Needed: 30 a year of the fixed member of a drone's leg, which stands level, square to a wall. Distances are from its inner end.

- The inner end stands on the floor of a 12.15 mm socket, 38 mm deep; a 3 mm spring pin crosses at 26 mm.
- A bush with a 9.8 mm shank, 20 mm long, is bonded into the outer end; its collar must bear at 304 mm.
- A rod slides through the bush. Its inner end carries a 9 mm washer, which travels inside the leg between about 195 and 284 mm.
- A castor at the rod's end can be caught with 47 N, straight down, 428 mm from the inner end.
- Rain gets in and must run out. Legs are fitted in two positions, a quarter turn apart about their axis: the pin stands upright in the legs that take the 47 N, and lies level in the other.

The socket sets 12 mm outside, and the bush and washer set 10 mm inside, so a standard 12 × 1 mm tube fits both. It is sawn to 304 mm.

The worst sections are the socket's mouth and the pin hole inside it. At the mouth, 47 N × 390 mm = 18.3 N·m on 88 mm³ gives 209 MPa. An upright pin's hole cuts the tube at top and bottom, where it bends hardest: with the tube bearing on the socket's mouth and inner end, 18.3 N·m × 26/38 = 12.5 N·m on the remaining 60 mm³ gives about 210 MPa, and more right at the hole's edge. 6061 would keep a margin of only 1.3 to yield. 7075 gives more than 2.

Water gathers on the lower side, which depends on how the leg is fitted. Two 2 mm drains therefore cross the tube at right angles, at 230 and 240 mm, so one pair always has a hole at the bottom. The moment there is about half that at the socket, so the holes don't become the weak point. The 3 mm pin hole at 26 mm is drilled in the same jig.

The model, in build123d:

```python
"""Leg tube."""

from build123d import *

TUBE_WALL = 1
PIN_D = 3
LEG_D, LEG_START, LEG_END = 12, 14, 318
SOCKET_PIN = 40
X, Y, Z = Vector(1, 0, 0), Vector(0, 1, 0), Vector(0, 0, 1)


def peg(start, way, d, length):
    """A cylinder from a point along a direction, to be added or taken away."""
    return Solid.make_cylinder(d / 2, length, Plane(Vector(start), z_dir=Vector(way)))


def tube(d, length, holes=()):
    with BuildPart() as part:
        with BuildSketch():
            Circle(d / 2)
            Circle(d / 2 - TUBE_WALL, mode=Mode.SUBTRACT)
        extrude(amount=length)
        for z, hole, across in holes:
            add(peg(Z * z - across * d, across, hole, 2 * d), mode=Mode.SUBTRACT)
    return part.part


LEG_DRAINS = [(230, 2, X), (240, 2, Y)]
LEG_TUBE = (LEG_D, LEG_END - LEG_START, [(SOCKET_PIN - LEG_START, PIN_D, X), *LEG_DRAINS])

result = tube(*LEG_TUBE)
```
